Our cabinet doors have a core of two 15 mm boards, joined edge to edge 1,162 mm above the door's foot. I want an outer skin that hides that joint and gives real wood grain under thin white paint.

The door is 522 mm wide and 1,485 high. Its upper corner on the hinge side is rounded to 323 mm; the other corners are square. A similar skin goes on the inside, and the finished door may be no more than 16 mm thick. A knob's M4 screw passes through, 26 mm from the free edge and 982 above the foot. There is a left and a right door in every cabinet, so 1,600 skins a year.

Two skins may add only 1 mm to the 15 mm core, so each is 0.5 mm thick. Ash veneer suits that: it has an open grain that stays visible through a thin coat.

It covers the door's full outline as one face, so the joint in the core is bridged. Veneer on both sides also keeps the core from being pulled to one side.

I cut it by laser. The long curve then needs no tool, and a thin sheet isn't torn as it might be by a router. The skin has no front or back until it is glued, so one shape turned over serves the other door.

The only opening is a 4.5 mm hole for the knob's screw.

The model, in CadQuery:

```python
"""Door face. Drawn for the right door, with the origin at the middle of its foot; turned over, it serves the left one. Both faces are pressed at once and sanded flush; drawn at that size"""

import cadquery as cq

WIDTH, HEIGHT = 1100, 1900
FRAME = 25  # sides, corners, top and bottom
ARCH_R = 350
LEG_H = 150
PAD_T = 3
GAP, REVEAL = 2, 6  # round the fronts; between doors and drawers
VENEER = 0.5  # on both faces of a door
FRONT_H = 202
KNOB_X = 27  # from the cabinet's middle, which is 1 mm outside the door's free edge
KNOB_Z = 1370  # from the floor
KNOB_THREAD = 4
CLEARANCE = 0.5  # over a screw's size
INNER = WIDTH / 2 - FRAME
INNER_R = ARCH_R - FRAME
BASE_Z = PAD_T + LEG_H
FLOOR_Z = BASE_Z + FRAME
FRONT_W = INNER - 1.5 * GAP
DOOR_Z = FLOOR_Z + GAP + FRONT_H + REVEAL
DOOR_H, DOOR_R = HEIGHT - FRAME - GAP - DOOR_Z, INNER_R - GAP

veneer = (
    cq.Workplane("XZ")
    .center(0, DOOR_H / 2)
    .rect(FRONT_W, DOOR_H)
    .extrude(VENEER / 2, both=True)
    .edges("|Y and >X and >Z")
    .fillet(DOOR_R)
    .faces("<Y")
    .workplane(origin=(KNOB_X - (GAP + FRONT_W) / 2, 0, KNOB_Z - DOOR_Z))
    .hole(KNOB_THREAD + CLEARANCE)
)

result = veneer
```
